This is the upper plate of a six-rotor drone's body; we need 100 a year. Datum: the body's centre, with arms every 60 degrees from +x and +y aft.

It lies on twelve arm clamps, 46 mm wide and 10 mm thick, at radii of 60 and 100 mm. Their M3 bolts stand 19 mm either side of each arm's axis. Six M3 standoffs rise at radius 100, midway between arms. In flight each arm pushes inwards on the plate with about 630 N.

A controller tray, 54 x 72 mm, hangs through the middle on four silicone balls at (±38, ±22), made for 5 mm holes in 2 mm sheet. A power board underneath must be reached from above. Leads come up through six grommets for 20 mm holes in 2 mm sheet, at radius 79 between the arms. A key must reach M3 cap screws below at (±64.25, 63.5) and (±64.25, -45.5). The cover's wall stands 110 mm out at the sides.

The balls and grommets are made for 2 mm sheet, so the plate is 2 mm thick. That is enough for the load: over a clamp's width, less its two bolt holes, it is 630 / (39.6 x 2) = 8 MPa. Phenolic laminate sheet is routed to the outline and drilled in the same clamping.

The outline is a hexagon, 212 mm across its flats. Each flat ends 1 mm beyond the outer clamp's face, and the corners, rounded to 45 mm, carry the standoffs.

The window is 60 x 102 mm. It leaves 3 mm on each side of the tray and 15 mm at each end, and with the tray off a driver reaches the power board. A 5.5 mm strip remains between the window and the balls' holes.

The two rear screws below get 7 mm access holes, which pass their 5.5 mm heads. The front two need none, because they lie under grommet holes and can be fitted before the grommets.

CAD program (CadQuery, mm):

```python
"""Top plate."""

import math
import cadquery as cq

ARMS = 6
CLEAR = {2.5: 2.7, 3: 3.2}
CLAMP_RS = (60, 100)
BOLT_SPAN = 38
TOP_T = 2
TOP_REACH, TOP_CORNER = 106, 45
TOP_WINDOW = (60, 102, 14)  # the tray hangs in it; with the tray off, a driver reaches the power board
SPACER_R = 100
GROMMET_R = 79
GROMMET_HOLE = 20
DAMPER_X, DAMPER_Y = 38, 22
DAMPER_NECK = 5
BOX_W = 122
BOX_L = 276
BOX_Y = 9
HANGER_T = 6.5
HANGER_SPAN = 109


def polar(r, angle):
    return r * math.cos(math.radians(angle)), r * math.sin(math.radians(angle))


def turned_about(point, angle):
    x, y = point
    c, s = polar(1, angle)
    return x * c - y * s, x * s + y * c


ARM_ANGLES = [360 / ARMS * k for k in range(ARMS)]


def bolts(way, angles=ARM_ANGLES):
    """The clamps' bolt holes on one side of these arms: way is 1 or -1."""
    return [turned_about((r, way * BOLT_SPAN / 2), a) for a in angles for r in CLAMP_RS]


BOLTS = [*bolts(-1), *bolts(1)]
SPACERS = [polar(SPACER_R, a + 30) for a in ARM_ANGLES]
GROMMETS = [polar(GROMMET_R, a + 30) for a in ARM_ANGLES]
DAMPERS = [(i * DAMPER_X, j * DAMPER_Y) for i in (-1, 1) for j in (-1, 1)]
HANGERS = [(i * (BOX_W + HANGER_T) / 2, j * HANGER_SPAN / 2) for i in (1, -1) for j in (-1, 1)] + [(0, -(BOX_L + HANGER_T) / 2)]  # screws below, which hold the battery box's hangers; about the box's middle, BOX_Y aft of the body's. The fifth lies ahead of this plate


def top_plate():
    corner_r = TOP_REACH / math.cos(math.pi / ARMS)
    window_w, window_l, window_r = TOP_WINDOW
    window = cq.Workplane("XY").rect(window_w, window_l).extrude(TOP_T).edges("|Z").fillet(window_r)
    return (
        cq.Workplane("XY")
        .polyline([polar(corner_r, a + 30) for a in ARM_ANGLES])
        .close()
        .extrude(TOP_T)
        .edges("|Z")
        .fillet(TOP_CORNER)
        .cut(window)
        .faces(">Z")
        .workplane(origin=(0, 0, 0))
        .pushPoints(GROMMETS)
        .hole(GROMMET_HOLE)
        .pushPoints([(x, y + BOX_Y) for x, y in HANGERS if y > 0])  # for a key to the rear hangers' screws; the front ones lie under grommet holes
        .hole(7)
        .pushPoints([*BOLTS, *SPACERS])
        .hole(CLEAR[3])
        .pushPoints(DAMPERS)
        .hole(DAMPER_NECK)
    )


result = top_plate()
```
